Bottom shell for the battery half of a self-balancing board, 60,000 a year. Axes in mm: x from the board's middle outward, y across, z up from the wheel axis, which is 82.5 above the road. Keep 25 clear of the road.

The top cover meets it at z 0, half-width 32 at the middle, 89 from x 128; its edge is rebated 2.3 high, from 1.3 inside the skin. Screws, 3.5 with 6.6 heads, go up into bosses at z −10: (19, ±24), (58, ±43.5), (106, ±76), (171, −80); and at z 0: (224.5, ±81).

A lamp fills a side opening with corners (x, z) (141, −31), (200, −31), (198, −13), (121, −13); its 2.9 screws go down at (121, 74.5) and (207, 74.5), z −21.

Cables hang to z −47.5. The wheel's face turns at x 226.5, to radius 66.5, with a boss at x 225 to radius 27, round a 16 mm axle. The tyre round it starts at x 229 and reaches radius 82.5. Spray gets in and must get out.

The shell carries no rider, only knocks and scrapes, so painted ABS serves, with a wall of 2.8 mm at the rim and the wheel end, and 1.9 mm below z −12 as far as x 203, where a panel is let 0.9 mm into the skin. The belly is a half oval that grows fuller toward the wheel. It ends at z −53, which clears the cables inside and leaves 29.5 mm to the road.

Nine wells, 7.6 mm wide, let the screw heads up to 2.5 mm floors that bear on the bosses. A lip, 2 mm high and 1.2 mm thick, stands in the top cover's rebate; it lines the two up and turns spray away. Toward the wheel, a 2 mm cross wall with a notch round the axle shields the inside, and the shell's end slants to stay 2 mm off the turning face. A 6 mm hole at the belly's low line drains what gets in. Surface tension holds back 4 × 0.072 N/m ÷ 0.006 m = 48 Pa, or 4.9 mm of water, so less the 2.8 mm wall 2.1 mm at most can stand inside, 0.6 mm below the lowest cables. A 2 mm hole would hold back 14.7 mm, and some 12 mm would stand inside, 9 mm over those cables.

Wells, posts and walls all draw vertically. Only the lamp's opening lies across the draw, so the mould has one slide.

CAD program (CadQuery, mm):

```python
"""Battery cover."""

import math
import cadquery as cq

SKIN = [  # x, half width, depth, fullness
    (0, 32, 32, 2.0),
    (10, 32, 32, 2.0),
    (19, 33, 33, 2.1),
    (38, 40, 37, 2.2),
    (57, 52, 42, 2.3),
    (76, 66, 47, 2.4),
    (95, 79, 51, 2.4),
    (112, 87, 53, 2.4),
    (128, 89, 53, 2.4),
    (170, 89, 53, 2.4),
    (242, 89, 53, 2.4),
]
BELLY_Z = -SKIN[-1][2]
BELLY_WALL = 2.8
SEAM = 1.25  # half the gap between the halves
COLLAR = [(0, SEAM), (32.3, SEAM), (33, 2), (33, 7.5), (30.5, 10), (0, 10)]  # r, x
RIM_END, BELLY_END = 237, 224  # the covers' end slants between these
KNEE = (224.5, -42)  # x, z: down from here it stays 2 mm clear of the wheel's turning face
DRAIN_X, DRAIN_D = 211.5, 6  # in a narrower hole surface tension holds water up to the cables
LIP = (1.45, 2.65)
LIP_X = (12, 218)
LIP_H = 2
END_WALL = (220.5, 222.5)
AXLE_NOTCH_R = 9.5
PANEL_STEP, PANEL_Z, PANEL_END = 0.9, -12, 203
PANEL = [(6, -70, 0), (PANEL_END + 1, -70, 0), (PANEL_END + 1, PANEL_Z, 22), (6, PANEL_Z, 0)]  # x, z, corner radius
WELLS = [(19, 24), (58, 43.5), (106, 76), (171, 80), (224.5, 81)]  # the lamp displaces the fourth at the front
WELL_D = 7.6
WELL_FLOOR, BOSS_Z = 2.5, -10  # the wells' floors bear on the frame at BOSS_Z
LAMP = [(141, -31, 14), (200, -31, 2), (198, -13, 15), (121, -13, 2)]  # x, z, corner radius
LAMP_BACK, LAMP_EAR_Z = 71.7, -21
LAMP_SCREWS = [(121, 74.5), (207, 74.5)]
PILOT_D = 2.3  # for 2.9 mm tapping screws in plastic


def slope(height, draft):
    return abs(height) * math.tan(math.radians(draft))


def outline(corners):
    """A sketch through corners (x, y, radius)."""
    points = [(x, y) for x, y, _ in corners]
    sketch = cq.Sketch().polygon(points + points[:1])
    for x, y, r in corners:
        if r:
            sketch = sketch.reset().vertices(cq.selectors.NearestToPointSelector((x, y, 0))).fillet(r)
    return sketch.reset()


def post(at, root, tip, d, draft=0):
    """A round boss or core pin, d across at its tip."""
    return (
        cq.Workplane("XY", origin=(*at, root))
        .circle(d / 2 + slope(tip - root, draft))
        .extrude(tip - root, taper=draft)
    )


def skin_at(x):
    """The row of SKIN at x, on a smooth curve that never overshoots its rows."""
    rates = [[(q - p) / (b[0] - a[0]) for p, q in zip(a, b)] for a, b in zip(SKIN, SKIN[1:])]
    slopes = [rates[0], *([2 * p * q / (p + q) if p * q > 0 else 0 for p, q in zip(a, b)] for a, b in zip(rates, rates[1:])), rates[-1]]
    k = min(max(sum(row[0] <= x for row in SKIN) - 1, 0), len(SKIN) - 2)
    step = SKIN[k + 1][0] - SKIN[k][0]
    t = (x - SKIN[k][0]) / step
    return [(1 + 2 * t) * (1 - t) ** 2 * a + t * (1 - t) ** 2 * step * p + t * t * (3 - 2 * t) * b + t * t * (t - 1) * step * q
            for a, b, p, q in zip(SKIN[k], SKIN[k + 1], slopes[k], slopes[k + 1])]


def sections(inset):
    """Rows at even steps, inset square to the surface."""
    for k in range(23):
        x = SKIN[-1][0] * k / 22
        _, w, b, n = skin_at(x)
        across, down = (inset * math.hypot(1, skin_at(x + 0.5)[i] - skin_at(x - 0.5)[i]) for i in (1, 2))
        yield x, w - across, b - down, n


def half_oval(x, w, b, n):
    turns = [math.pi * k / 10 for k in range(11)]
    reach = [(abs(math.cos(t)) ** n + abs(math.sin(t)) ** n) ** (-1 / n) for t in turns]
    points = [cq.Vector(x, w * r * math.cos(t), -b * r * math.sin(t)) for t, r in zip(turns, reach)]
    ways = [cq.Vector(0, -slope(b, 2), way * b) * (math.pi / 10) for way in (-1, 1)]
    return cq.Wire.assembleEdges([
        cq.Edge.makeSpline(points, tangents=ways, parameters=list(range(11)), scale=False),
        cq.Edge.makeLine(points[-1], points[0]),
    ])


def belly(inset=0.0):
    """The body under the axles: half ovals that grow fuller toward the wheel."""
    return cq.Workplane(obj=cq.Solid.makeLoft([half_oval(*row) for row in sections(inset)]))


def panel():
    """What is let into the belly to give the panel's edge; it runs out at a bevel toward the wheel."""
    _, w, b, n = SKIN[-1]
    bevel = cq.Solid.makeLoft(
        [half_oval(PANEL_END + x, w - inset, b - inset, n) for x, inset in ((-0.6, PANEL_STEP + 0.5), (1.4, -1.5))],
        True,
    )
    return (
        cq.Workplane("XZ", origin=(0, 100, 0))
        .placeSketch(outline(PANEL))
        .extrude(200)
        .cut(belly(PANEL_STEP))
        .cut(cq.Workplane(obj=bevel))
    )


def wells():
    """Each screw well with the height of its floor's top; the outer pair screw into the top cover."""
    return [((x, s * y), 0 if k == 4 else BOSS_Z) for k, (x, y) in enumerate(WELLS) for s in (-1, 1) if (k, s) != (3, 1)]


def cover_length():
    """What lies between the seam and the covers' slanted end."""
    return (
        cq.Workplane("XZ", origin=(0, 100, 0))
        .polyline([(SEAM, -70), (BELLY_END, -70), (BELLY_END, BELLY_Z), KNEE, (RIM_END, 0), (RIM_END, 5), (SEAM, 5)])
        .close()
        .extrude(200)
    )


def inside_seam(*levels):
    """The covers' outline where they meet, carried through levels (height, inset)."""
    wires = []
    for z, inset in levels:
        rear, front = ([cq.Vector(x, s * w, z) for x, w, *_ in sections(inset)][::-s] for s in (-1, 1))
        wires.append(cq.Wire.assembleEdges([
            cq.Edge.makeSpline(rear, parameters=list(range(23))),
            cq.Edge.makeLine(rear[-1], front[0]),
            cq.Edge.makeSpline(front, parameters=list(range(23))),
            cq.Edge.makeLine(front[-1], rear[0]),
        ]))
    return cq.Workplane(obj=cq.Solid.makeLoft(wires, True))


def cover_lip():
    """Stands in a rebate of the top cover: it lines the two up, and turns spray away."""
    wall = inside_seam((0, LIP[0]), (LIP_H, LIP[0] + 0.15)).cut(
        inside_seam((-1, LIP[1] + 0.02), (LIP_H + 1, LIP[1] - 0.06))
    )
    length = LIP_X[1] - LIP_X[0]
    reach = (
        cq.Workplane("XY", origin=(sum(LIP_X) / 2, 0, 0))
        .rect(length, 190)
        .workplane(offset=LIP_H)
        .rect(length - 0.2, 190 - 0.2)
        .loft(ruled=True)
    )
    return wall.intersect(reach)


def lamp_opening():
    return (
        cq.Workplane("XZ", origin=(0, LAMP_BACK, 0))
        .placeSketch(outline(LAMP))
        .extrude(-(130 - LAMP_BACK), taper=-0.6)
    )


end_wall = (
    cq.Workplane("XY", origin=(sum(END_WALL) / 2, 0, -60))
    .rect(END_WALL[1] - END_WALL[0] + 2 * slope(61, 0.5), 190 + 2 * slope(61, 0.5))
    .extrude(61, taper=0.5)
)
room = belly(BELLY_WALL).cut(end_wall)
for at, top in wells():
    room = room.cut(post(at, -60, top, WELL_D + 3.6, 0.5))
for at in LAMP_SCREWS:
    room = room.cut(post(at, -50, LAMP_EAR_Z, 6, 1))

collar = (
    cq.Workplane("XY")
    .polyline([(x, r) for r, x in COLLAR])
    .close()
    .revolve(180, (0, 0, 0), (-1, 0, 0))
)
axle_notch = (
    cq.Workplane("YZ", origin=(END_WALL[0] - 2, 0, 0))
    .circle(AXLE_NOTCH_R)
    .extrude(END_WALL[1] - END_WALL[0] + 4)
)

part = (
    belly()
    .cut(panel())
    .union(collar)
    .intersect(cover_length())
    .cut(room)
    .union(cover_lip())
    .cut(axle_notch)
    .cut(post((DRAIN_X, 0), BELLY_Z - 1, BELLY_Z + 5, DRAIN_D))
)
for at, top in wells():
    part = part.cut(post(at, -60, top - WELL_FLOOR, WELL_D, 0.5))
    part = part.cut(post(at, top - 4, top + 1, 3.9))
for at in LAMP_SCREWS:
    part = part.cut(post(at, LAMP_EAR_Z - 8.2, LAMP_EAR_Z + 1, PILOT_D))

result = part.cut(lamp_opening())
```
